The roof of a racing quadcopter carries a 200 g battery on a 16 mm strap, which presses with 16 N in a climb. With x across and y toward the tail from the craft's centre, it is screwed with M3 to posts at (±12.8, -44) and (±8.7, 27) mm, and takes tabs 3.45 × 1.5 mm, long side lengthwise, at (±14.75, -30.8). A camera lens, 16 mm across, swings about a cross axis at y = -31.7, 15 mm below the plate; it reaches 23 mm and must tilt up at least 50 degrees. Propellers sweep 127 mm circles centred on (±72.2, ±83.0). An SMA aerial connector and two thin receiver aerials go at the tail. The studs of the circuit boards end 2.4 mm beneath. Price matters; 2,000 a year.

The battery and the lens shape this plate. It is routed from 2 mm phenolic laminate, about 94 × 40 mm, slots before outline so that the sheet still holds it firmly.

Between front and rear posts it spans 71 mm. The battery gives 16 × 71 / 4 = 284 N mm. At the worst row of slots 22 mm of width remains, so the stress is 19 MPa, against about 120 MPa at break. It sags 1.2 mm at most, clear of the boards.

A notch between the front posts lets the lens rise to 60 degrees, where the barrel meets its edge and stops. The nose corners beside it stay 3.4 mm outside the propeller circles.

Strap slots 20 mm long stand near the side edges. The tab slots are 4.4 × 1.6 mm, and their round ends grip the tabs. The tail has a 6.5 mm hole for the connector and 2 mm holes for the aerials. Chevrons and a hooked cut-out form the vents.

The model, in FreeCAD:

```python
"""Top plate."""

import math
import FreeCAD as App
import Part
from FreeCAD import Vector

M3_CLEAR = 3.2
PLATE_T = 2
SIDE_T = 1.5
FRONT_POST, REAR_POST = (12.8, -44), (8.7, 27)
CAMERA_BAY = 28  # between the side plates; the front standoffs leave room to tilt for mini cameras only
SIDE_X, TAB_Y = (CAMERA_BAY + SIDE_T) / 2, -30.8


def pair(x, y):
    return [(x, y), (-x, y)]


def about_y(half):
    """All corners of an outline that is symmetric about the y axis."""
    return half + [(-x, y, r) for x, y, r in reversed(half) if x]


POST_HOLES = pair(*FRONT_POST) + pair(*REAR_POST)
TOP_CORNERS = about_y([(0, -32.1, 4), (8.8, -38.6, 2), (8.9, -46.2, 2.5), (12.7, -48.8, 3), (16.6, -46.4, 2.5),
                       (18.6, -12.3, 6), (20, -9, 6), (19.1, 18.3, 6), (10.3, 31.8, 20), (8.1, 42.7, 2),
                       (3.1, 46.2, 0.9), (3.1, 40.4, 2.8)])
VENT_W = 2
CHEVRONS, CHEVRON_PITCH, CHEVRON_INNER, CHEVRON_OUTER = 5, 5.6, (2.1, -4.7), (8.2, -9.8)
CHEVRON_PAIR = list(zip(pair(*CHEVRON_INNER), pair(*CHEVRON_OUTER)))
HOOK, HOOK_PITCH, HOOK_SLOPE = (-1.7, 16.2), 3.3, 34  # the hooked vent: centre of its bow, spacing of its four slots
HOOK_X = [HOOK[0] + k * HOOK_PITCH for k in (-1, 0, 1, 2)]
HOOK_DROP = HOOK_PITCH * math.tan(math.radians(HOOK_SLOPE))
HOOK_KNEE, HOOK_SHORT, HOOK_LONG = 8.2, 13.2, 17.2
HOOK_SLOTS = [((HOOK_X[2], HOOK[1]), (HOOK_X[2], HOOK_KNEE)),
              ((HOOK_X[2], HOOK_KNEE), (HOOK_X[3], HOOK_KNEE - HOOK_DROP)),
              ((HOOK_X[3], HOOK_KNEE - HOOK_DROP), (HOOK_X[3], HOOK_LONG)),
              ((HOOK_X[0], HOOK_SHORT), (HOOK_X[0], HOOK_KNEE)),
              ((HOOK_X[0], HOOK_KNEE), (HOOK_X[3], HOOK_KNEE - 3 * HOOK_DROP)),
              (HOOK, (HOOK_X[1], HOOK_KNEE - HOOK_DROP))]
STRAP_W = 3.2  # for a battery strap 16 wide
STRAP_SLOTS = list(zip(pair(15.6, 11.3), pair(16.1, -5.6)))
ANTENNA_D, ANTENNA_Y = 6.5, 33.4  # for an SMA bulkhead connector
SPARE_D, SPARE_HOLES = 3, pair(15.5, 17) + pair(6, 33.7)
WHIP_D, WHIP_HOLES = 2, pair(5.5, 40.1)  # for the receiver's aerials
TAB_SLOT_W = 1.6
TAB_SLOT_L = 4.4
TAB_SLOTS = list(zip(*(pair(SIDE_X, TAB_Y + way * (TAB_SLOT_L - TAB_SLOT_W) / 2) for way in (-1, 1))))


def face(curves):
    return Part.Face(Part.Wire([c.toShape() for c in curves]))


def outline(corners):
    """The face inside straight edges through corners (x, y, radius)."""
    points = [Vector(x, y, 0) for x, y, r in corners]
    arcs = []
    for i, p in enumerate(points):
        r = corners[i][2]
        back = (points[i - 1] - p).normalize()
        ahead = (points[(i + 1) % len(points)] - p).normalize()
        half = back.getAngle(ahead) / 2
        run = r / math.tan(half)
        middle = (back + ahead).normalize() * (r / math.sin(half) - r)
        arcs.append((p + back * run, p + middle, p + ahead * run))
    curves = []
    for i, arc in enumerate(arcs):
        curves.append(Part.Arc(*arc))
        curves.append(Part.LineSegment(arc[2], arcs[(i + 1) % len(arcs)][0]))
    return face(curves)


def slots(ends, width):
    """Round-ended slots, each between two centres."""
    faces = []
    for a, b in ends:
        a, b = Vector(a[0], a[1], 0), Vector(b[0], b[1], 0)
        along = (b - a).normalize() * (width / 2)
        side = Vector(-along.y, along.x, 0)
        faces.append(face([Part.LineSegment(a - side, b - side),
                           Part.Arc(b - side, b + along, b + side),
                           Part.LineSegment(b + side, a + side),
                           Part.Arc(a + side, a - along, a - side)]))
    return faces


def bow(centre, radius, width):
    """Round-ended slot along the upper half of a circle."""
    outer, inner = radius + width / 2, radius - width / 2
    slot = face([Part.Arc(Vector(outer, 0, 0), Vector(0, outer, 0), Vector(-outer, 0, 0)),
                 Part.Arc(Vector(-outer, 0, 0), Vector(-radius, -width / 2, 0), Vector(-inner, 0, 0)),
                 Part.Arc(Vector(-inner, 0, 0), Vector(0, inner, 0), Vector(inner, 0, 0)),
                 Part.Arc(Vector(inner, 0, 0), Vector(radius, -width / 2, 0), Vector(outer, 0, 0))])
    return slot.translated(Vector(centre[0], centre[1], 0))


openings = []
for d, places in ((M3_CLEAR, POST_HOLES), (SPARE_D, SPARE_HOLES), (WHIP_D, WHIP_HOLES), (ANTENNA_D, [(0, ANTENNA_Y)])):
    for x, y in places:
        openings.append(Part.Face(Part.Wire(Part.makeCircle(d / 2, Vector(x, y, 0)))))
openings += slots(TAB_SLOTS, TAB_SLOT_W)
openings += slots(STRAP_SLOTS, STRAP_W)
for k in range(CHEVRONS):
    openings += [s.translated(Vector(0, -k * CHEVRON_PITCH, 0)) for s in slots(CHEVRON_PAIR, VENT_W)]
openings += slots(HOOK_SLOTS, VENT_W)
openings.append(bow(HOOK, HOOK_PITCH, VENT_W))

profile = outline(TOP_CORNERS).cut(openings)
plate = profile.Faces[0].extrude(Vector(0, 0, PLATE_T)).removeSplitter()

result = plate
Part.show(result)
```
